To find a robot axis's zero, a sprung pin drops into a vee on the part that turns. Design the holder for the cartridge with that pin.

Datum: the turning axis, and the fixed ring's flat face, on which the holder stands.

- The vee is in a rim 78 mm from the axis, 13 mm above the face.
- The cartridge has an M8 thread 15 long and a hexagon that seats on the holder. Its tip is 30 mm from that seat and must rest 1.5 mm short of the rim. It points at the axis.
- In the ring: two M6 threads, 11 deep, 96.5 mm out and 16 to each side of the pin's line. Two 5 mm locating pins stand 5 mm high. Looking outward from the axis, with the face below, a round one is 104.5 mm out and 9 to the right, and a diamond pin is 88.5 mm out and 9 to the left. The diamond pin bears only square to the line between the two.
- A shell covers the holder at a radius of 116 mm; the cartridge's head reaches through a hole in it.
- Only the pin's spring loads it, but it must go back to the same place after removal.
- 1,000 a year.

Position is all that matters here, so a small solid block, milled from 6061 flat bar and anodised, is enough.

The cartridge's seat must lie 78 + 1.5 + 30 = 109.5 mm from the axis. With the screws at 96.5, that makes the block 26 mm long in the pin's direction. It is 48 wide, for screws 32 apart. Its outer corners then come no further out than 112 mm, inside the shell's 116. The M8 hole runs right through, 13 mm above the base.

Two reamed 5 mm holes, 6 deep, drop over the locating pins, so the screws only clamp. The pins stand on a diagonal, which puts them further apart than a row in line with the cartridge would. At 22 mm high the block covers the cartridge's thread. The screw heads are sunk to leave 15 mm under them, so M6 x 25 screws get 10 mm of thread in the ring.

The model, in build123d:

```python
"""Gauge block. Holds the cartridge with the sprung pin.

z = 0 is the ring's face. The origin lies 96.5 from the turning axis, and x points away from that axis.
"""

import math
from typing import NamedTuple
from build123d import *

X, Y, Z = Vector(1, 0, 0), Vector(0, 1, 0), Vector(0, 0, 1)
STOCK = 4  # left on a cast face that is machined
LEAD_IN = 0.8
PITCH = {3: 0.5, 4: 0.7, 5: 0.8, 6: 1, 8: 1.25, 10: 1.5, 12: 1.75, 16: 2, 20: 2.5, 24: 3}
CLEAR = {3: 3.4, 4: 4.5, 5: 5.5, 6: 6.6, 8: 9, 10: 11, 12: 13.5, 16: 17.5, 24: 26}
COUNTERBORE = {5: 10, 6: 11, 8: 14.5, 10: 17.5, 12: 20, 16: 26}
CENTRE = ((0, 0),)
GAUGE_BLOCK, GAUGE_BLOCK_Z, GAUGE_BLOCK_GRIP, GAUGE_BLOCK_SCREWS = (26, 48, 22), 13, 15, ((0, -16), (0, 16))
GAUGE_BLOCK_PINS = ((8, -9), (-8, 9))


def on(origin, normal):
    """A work plane that looks along normal."""
    normal = Vector(normal)
    return Plane(origin, Y if abs(normal.X) > 0.5 else X, normal)


def level(z, x=0, y=0):
    return on((x, y, z), Z)


def outline(points, radius=0):
    """A closed polygon; a point's third number, or radius, rounds its corner."""
    with BuildSketch() as sketch:
        Polygon(*[p[:2] for p in points], align=None)
        for p in points:
            if r := p[2] if len(p) > 2 else radius:
                fillet(sketch.vertices().sort_by_distance((p[0], p[1], 0))[0], r)
    return sketch.sketch


def oblong(length, width, radius=0, at=(0, 0)):
    x, y = at
    return outline([(x + i * length / 2, y + j * width / 2) for i, j in ((-1, -1), (1, -1), (1, 1), (-1, 1))], radius)


def slot_outline(path, width):
    with BuildSketch() as sketch:
        for a, b in zip(path, path[1:]):
            run = Vector(b) - Vector(a)
            with Locations(Vector(a) + run / 2):
                SlotCenterToCenter(run.length, width, rotation=math.degrees(math.atan2(run.Y, run.X)))
    return sketch.sketch


def prism(sketch, plane, height, mode=Mode.ADD):
    extrude(plane * sketch, height, dir=plane.z_dir, mode=mode)


def spun(profile, plane=Plane.XY, mode=Mode.ADD):
    """Revolves a profile of (radius, height) about the plane's normal."""
    revolve(plane.location * (Plane.XZ * outline(profile)), Axis(plane.origin, plane.z_dir), mode=mode)


def drum(d, z0, z1, plane=Plane.XY, mode=Mode.ADD, bore=0):
    spun([(bore / 2, z0), (d / 2, z0), (d / 2, z1), (bore / 2, z1)], plane, mode)


class Cut(NamedTuple):
    """A machined feature at points of a plane: from rise over the plane to depth under it."""
    kind: str
    plane: Plane
    points: tuple
    d: float
    depth: float
    rise: float = 0
    inner: float = 0  # what is open before the cut
    pitch: float = 0

    @property
    def core_d(self):
        return round(self.d - self.pitch + 0.01, 1)

    @property
    def core_depth(self):
        return self.depth + 3 * self.pitch


def drilled(plane, points, d, depth, rise=0):
    return Cut("drill", plane, points, d, depth, rise)


def reamed(plane, points, d, depth):
    return Cut("ream", plane, points, d, depth)


def tapped(plane, points, d, depth, pitch=0, rise=0):
    return Cut("tap", plane, points, d, depth, rise, 0, pitch or PITCH[d])


def sunk(plane, points, d, rise):
    """A counterbore or spot face with its floor on the plane."""
    return Cut("sink", plane, points, d, 0, rise)


def cutter(cut):
    """What one feature takes away, about its plane's origin."""
    r, top, floor = cut.d / 2, cut.rise, -cut.depth
    point = lambda radius, z: [(radius, z), (0, z - radius / math.tan(math.radians(59)))]
    with BuildPart() as tool:
        if cut.kind in ("slot", "skim"):
            prism(slot_outline(cut.points, cut.d), level(floor), top - floor)
        elif cut.kind == "vee":
            (a, b), half = map(Vector, cut.points), top - floor
            prism(outline([(0, floor), (half, top), (-half, top)]), Plane(a, Z.cross(b - a), b - a), (b - a).length)
            for tip in (a, b):
                spun([(0, floor), (half, top), (0, top)], Plane(tip, Z.cross(b - a), Z))
        elif cut.kind in ("drill", "jig"):
            spun([(0, top), (r, top), *point(r, floor)])
        elif cut.kind == "tap":
            spun([(0, top), (r, top), (r, floor), (cut.core_d / 2, floor), *point(cut.core_d / 2, -cut.core_depth)])
        elif cut.kind == "ream":
            spun([(0, top), (r, top), (r, floor), (r - 0.1, floor), *point(r - 0.1, floor - 2)])
        elif cut.kind == "rim":
            drum(cut.d + 40, floor, top + STOCK + 1, bore=cut.d)
        elif cut.kind == "seat":
            spun([(0, 0), (r + LEAD_IN, 0), (r, -LEAD_IN), (r, floor), (0, floor)])
        else:
            drum(cut.d, floor, top)
    return tool.part


def machine(cuts):
    """Takes the features from the part that is being built."""
    tools = []
    for cut in cuts:
        tool = cutter(cut)
        tools += [tool.moved(cut.plane.location * Pos(*p)) for p in (CENTRE if cut.kind in ("slot", "skim", "vee") else cut.points)]
    if tools:
        add(tools, mode=Mode.SUBTRACT)


BLOCK_GAUGE = on((GAUGE_BLOCK[0] / 2, 0, GAUGE_BLOCK_Z), X)
GAUGE_BLOCK_CUTS = [drilled(level(GAUGE_BLOCK[2]), GAUGE_BLOCK_SCREWS, CLEAR[6], GAUGE_BLOCK[2] + 1), reamed(on((0, 0, 0), -Z), [(x, -y) for x, y in GAUGE_BLOCK_PINS], 5, 6),
                    sunk(level(GAUGE_BLOCK_GRIP), GAUGE_BLOCK_SCREWS, COUNTERBORE[6], GAUGE_BLOCK[2] - GAUGE_BLOCK_GRIP), tapped(BLOCK_GAUGE, CENTRE, 8, GAUGE_BLOCK[0] - 3.5)]

length, width, height = GAUGE_BLOCK
with BuildPart() as block:
    prism(oblong(length, width, 3), Plane.XY, height)
    machine(GAUGE_BLOCK_CUTS)

result = block.part
```
